In a solder wire feeder, a small lever swings on a shoulder screw and presses the wire against a wheel. It needs something above and below it to hold its height and let it swing freely.

- The screw's shoulder is 4 mm in diameter and 10 long, between a stainless deck and the screw's 7 mm head.
- The lever is hard-anodised aluminium, 5.9 thick, and should sit in the middle of the shoulder.
- Total end play 0.1 to 0.3 mm: it mustn't bind when the screw is tight.
- The lever swings about 3 degrees, by hand, when wire is loaded. No oil, since it would reach the solder.
- Two per machine, 600 a year.

The shoulder leaves 10 − 5.9 = 4.1 mm beside the lever. Two equal rings of 1.95 mm take 3.9 of it and leave 0.2 mm of play, the middle of what is allowed. Being equal, they centre the lever and can't be swapped.

The bore is 4.1 mm, loose on the 4 mm shoulder, because the lever's own bore does the guiding. The outside is 8 mm, a little more than the screw's head, so the lever is held flat over a wider ring than the head alone would give.

Free-cutting brass C360 runs dry against the hard anodised lever for so small and rare a movement. The rings are drilled and parted off from bar, then faced, since the length is the only size that matters. Tumbling takes off the burrs.

The part in CadQuery (millimetres):

```python
"""Lever spacer."""

import cadquery as cq

PIVOT_D = 4
SPACER_D = 8
SPACER_T = 1.95

spacer = (
    cq.Workplane("XY")
    .circle(SPACER_D / 2)
    .circle((PIVOT_D + 0.1) / 2)
    .extrude(SPACER_T)
)

result = spacer
```
